A small circuit board hangs under the plastic body of a 5 g robot, held at two places along its length. Design the piece that holds it at one of them.

Datum: the body's back, on the centreline. Two 0.6 mm holes at x ±2 go down through the body, which is 3 mm thick; on the back each is countersunk to 1 mm at 90°. Below it, a loose tube in line with each hole, 6 mm long with a 0.9 mm bore, keeps the board off. The board is 1 mm thick and has 0.8 mm plated holes in the same places, so its underside is 10 mm below the back. With its parts it weighs under 3 g.

The board goes on after the tubes, from below, with the robot lying on its back. Don't stand more than 2 mm above the back or below the board. Two per robot makes 40 a year.

Holes of 0.6 mm are too small for ordinary screws. One staple of 0.5 mm brass wire does both holes: its crown lies on the back, and its legs run down through body, tubes and board. Brass takes solder readily, so the board's plated holes become the fastening.

The legs end 10.8 mm below the back, which leaves 0.8 mm under the board for a solder fillet. Once soldered, crown and joints hold body, tubes and board together as a stack.

The wire has 0.1 mm of play in the body for glue, and 0.3 mm in the board, so that four ends find their holes at once. The two bends have a 0.6 mm radius, measured to the middle of the wire, and are the only forming. They begin 0.35 mm below the back, and the countersinks make room for them, so that the crown lies flat.

CAD program (OpenSCAD, mm):

```openscad
// Board hanger.

$fn = 96;

HOLE_X = 2;
HIP_Z = 27;
BUS_D = 0.8;
BODY_T = 3;
BOARD_T = 1;
SPACER_L = 6;  // the loose tube on each leg of a hanger, between body and board
CLIPPED = 0.8;
STAY_D = 0.5;  // brass wire of the hangers
STAY_R = 0.6;
BOTTOM = HIP_Z - BUS_D / 2;
TOP = BOTTOM + BODY_T;
BOARD_TOP = BOTTOM - SPACER_L;
LEAD_END = BOARD_TOP - BOARD_T - CLIPPED;

eps = 0.01;

bend_x = HOLE_X - STAY_R;
bend_z = STAY_D / 2 - STAY_R;

module leg() {
    translate([HOLE_X, 0, LEAD_END - TOP])
        cylinder(d = STAY_D, h = bend_z - (LEAD_END - TOP) + eps);
}

module bend() {
    translate([bend_x, 0, bend_z])
        rotate([90, 0, 0])
            rotate_extrude(angle = 90)
                translate([STAY_R, 0])
                    circle(d = STAY_D);
}

// Its crown lies on the back.
module crown() {
    translate([-bend_x - eps, 0, STAY_D / 2])
        rotate([0, 90, 0])
            cylinder(d = STAY_D, h = 2 * (bend_x + eps));
}

union() {
    crown();
    for (side = [0, 1])
        mirror([side, 0, 0]) {
            leg();
            bend();
        }
}
```
